In a mains-fed servo drive, live leads of the power devices pass about 4 mm above an earthed heat sink. The bare metal beside the devices has to be covered. Positions are y from the drive's front and z from its bottom, in mm.

- Heat sink's flat face: from y 64 to beyond 100, z 21 to 117.7.
- Device seat: stands 0.8 proud of that face, y 68.5–91.5, z 22–89.5. The devices must touch its metal.
- Two round posts, 6.5 across, at y/z 95/25 and 95/112.
- Leads run along both long sides of the seat, at y 67.4 and 92.6.
- It must stay in place without the board, in a sink at about 65 °C, and must not feed a flame.
- 30,000 a year.

It is a flat cover with an irregular edge, so I cut it from self-adhesive polycarbonate film on a steel-rule die. The V0 grade will not feed a flame, and 65 °C is easy for it.

Thickness is 0.5 mm. That leaves it 0.3 mm below the seat, so a device that overhangs the edge still lies on metal.

The outline is one piece, open at the bottom: a strip down each side of the seat, joined across the top. It keeps 0.2 mm from the seat, close enough to cover the metal under both rows of leads, and 0.5 mm from the posts. At the front and bottom it stops 0.5 mm inside the heat sink's edges, so a sheet laid slightly off does not hang over. Corners have 1 mm radii, which a bent steel rule can form.

The part in FreeCAD (millimetres):

```python
"""Insulating sheet, drawn flat: x is the brief's y (from the drive's front), y is the brief's z (from its bottom), and the adhesive side lies on the heat sink's face at z = 0."""

import FreeCAD as App
import Part
from FreeCAD import Vector

FIN_Z0 = 20.5
SEAT_YS = (68.5, 91.5)
SEAT_ZS = (22, 89.5)
SINK_BOSS_D = 6.5
POWER_POSTS = ((95, 25), (95, 112))
SHEET_YS, SHEET_ZS, INSULATION_T = (64.5, 100), (FIN_Z0 + 1, 116.5), 0.5


def grown(span, by):
    return (span[0] - by, span[1] + by)


def sheet_corners():
    """The insulating sheet lies between the heat sink's base and the power board's leads, and is open round the seat and the posts."""
    (y0, y1), (z0, z1), (s0, s1), top = SHEET_YS, SHEET_ZS, grown(SEAT_YS, 0.2), SEAT_ZS[1] + 0.2
    low, high = POWER_POSTS[0][1] + SINK_BOSS_D / 2 + 0.5, POWER_POSTS[1][1] - SINK_BOSS_D / 2 - 0.5
    post = POWER_POSTS[1][0] - SINK_BOSS_D / 2 - 0.5
    return [(y0, z0), (s0, z0), (s0, top), (s1, top), (s1, low), (y1, low), (y1, high), (post, high), (post, z1), (y0, z1)]


points = [Vector(x, y, 0) for x, y in sheet_corners()]
part = Part.Face(Part.makePolygon(points + points[:1])).extrude(Vector(0, 0, INSULATION_T))

# The upright edges are the only ones centred at half the thickness
upright = [e for e in part.Edges if abs(e.CenterOfMass.z - INSULATION_T / 2) < 1e-6]
result = part.makeFillet(1, upright)
Part.show(result)
```
